Connects a transformer's neutral bar to the customer's neutral cables. y is measured from the core's middle plane, z from the floor.

- Neutral bar: outer face at y = 214.3, 50 high, centred on z = 807.5. Two M10 bolts join it, 12.5 to each side of the part's centreline and 12.5 above and below the bar's, on a diagonal: the upper one is on the left, seen from the cables' side.
- Insulating standoff: face at y = 252, axis at z = 882, M8 bolt.
- Cable palm: level, 50 wide, top at z = 920, ending at y = 360, with two 13.5 holes 20 and 60 from the end.
- Current 455 A, in peaks 637 A.
- Cable pull 250 N downward, midway between the palm's holes. In a fault, 100 N sideways.
- Indoor air; joints must stay sound for decades.
- 300 a year.

Three flat seats in different planes can be joined by one bent bar, with no joint between them. I use copper 50 x 5, the palm's own width, bent, drilled and tinned for lasting contact.

From the neutral bar it rises to z = 846, jogs outward by 37.7 to the standoff's plane, rises again and turns out level as the palm. All three bends have an inner radius of 6.

At 637 A the full section carries 2.5 A/mm², and 3.5 beside a 13.5 hole. The two lap holes lie on a diagonal, so no cross-section loses both.

The 250 N pull acts 65.5 from the upper upright: 16.4 N m on 162 mm³ beside the standoff's hole, or 101 MPa, which half-hard copper carries. The standoff's hole is 11 for an M8 bolt, as is each M10 lap hole, so the bar can shift in height and sideways before it is tightened. In depth the holes give no play: the lap is bolted first, and a gap left at the standoff is shimmed, not drawn shut by bending the bar.

The model, in CadQuery:

```python
"""Neutral riser. y is the brief's; z = 0 lies 465 above the floor."""

import cadquery as cq

BASE_H = 40
CORE_PAD_T = 10
WINDOW_H = 540
CORE_STEPS = [(145, 74), (135, 87), (125, 96), (110, 106), (95, 113), (75, 120), (50, 126)]  # sheet width, half depth of the stack
CORE_W, CORE_Y = CORE_STEPS[0][0], CORE_STEPS[-1][1]
YOKE_SPAN = WINDOW_H + CORE_W
LOWER_Z = BASE_H + CORE_PAD_T + CORE_W / 2
UPPER_Z = LOWER_Z + YOKE_SPAN
MID_Z = LOWER_Z + YOKE_SPAN / 2
TIE_T = 6
STRIP_T = 2
CLAMP_W = 48
CLAMP_WEB = 5.3
CLAMP_Y = CORE_Y + STRIP_T + TIE_T
WEB_Y = CLAMP_Y + CLAMP_WEB
TIP_Y = CLAMP_Y + CLAMP_W
BAR_W, BAR_T, BAR_BEND = 50, 5, 6
BAR_TOP_Z = 917.5
BAR_END_Y = 360
BAR_END_HOLES = (20, 60)  # bar end 50: holes of 13.5, from the end
STANDOFF_L = 70
STANDOFF_Z = 882
NEUTRAL_Y = WEB_Y + STANDOFF_L
RISE_Y = TIP_Y + STANDOFF_L
LAP = 12.5
RISER_JOG_Z = 846
CLEAR = {4: 4.5, 6: 6.6, 8: 9, 10: 11, 12: 13.5}  # ISO 273, medium
BOTH = (-1, 1)


def bar_line(*corners):
    """A bar's middle line (y, z), from corners whose z counts from the floor."""
    return [(y, z - MID_Z) for y, z in corners]


HALF_BAR = BAR_T / 2
RISER_LINE = bar_line(
    (NEUTRAL_Y + 3 * HALF_BAR, UPPER_Z - BAR_W / 2), (NEUTRAL_Y + 3 * HALF_BAR, RISER_JOG_Z),
    (RISE_Y + HALF_BAR, RISER_JOG_Z), (RISE_Y + HALF_BAR, BAR_TOP_Z), (BAR_END_Y, BAR_TOP_Z),
)

# The strip's edge: up, out, up and out again
(foot_y, foot_z), *bends, (end_y, end_z) = RISER_LINE
upper = [(foot_y - HALF_BAR, foot_z), *[(y - HALF_BAR, z + HALF_BAR) for y, z in bends], (end_y, end_z + HALF_BAR)]
lower = [(foot_y + HALF_BAR, foot_z), *[(y + HALF_BAR, z - HALF_BAR) for y, z in bends], (end_y, end_z - HALF_BAR)]
riser = cq.Workplane("YZ").polyline(upper + lower[::-1]).close().extrude(BAR_W / 2, both=True)

# Bends, with the inside of the middle one on the upper side
for (y, z), side in zip(bends, (1, -1, 1)):
    inside = (0, y + side * HALF_BAR, z - side * HALF_BAR)
    outside = (0, y - side * HALF_BAR, z + side * HALF_BAR)
    riser = riser.edges(cq.selectors.NearestToPointSelector(inside)).fillet(BAR_BEND)
    riser = riser.edges(cq.selectors.NearestToPointSelector(outside)).fillet(BAR_BEND + BAR_T)

lap_holes = (
    cq.Workplane("XZ", origin=(0, NEUTRAL_Y + BAR_T, UPPER_Z - MID_Z))
    .pushPoints([(s * LAP, s * LAP) for s in BOTH])
    .circle(CLEAR[10] / 2)
    .extrude(-BAR_T)
)
standoff_hole = (
    cq.Workplane("XZ", origin=(0, RISE_Y, STANDOFF_Z - MID_Z))
    .circle(CLEAR[10] / 2)
    .extrude(-BAR_T)
)
palm_holes = (
    cq.Workplane("XY", origin=(0, 0, BAR_TOP_Z - MID_Z + HALF_BAR))
    .pushPoints([(0, BAR_END_Y - y) for y in BAR_END_HOLES])
    .circle(CLEAR[12] / 2)
    .extrude(-BAR_T)
)

result = riser.cut(lap_holes).cut(standoff_hole).cut(palm_holes)
```
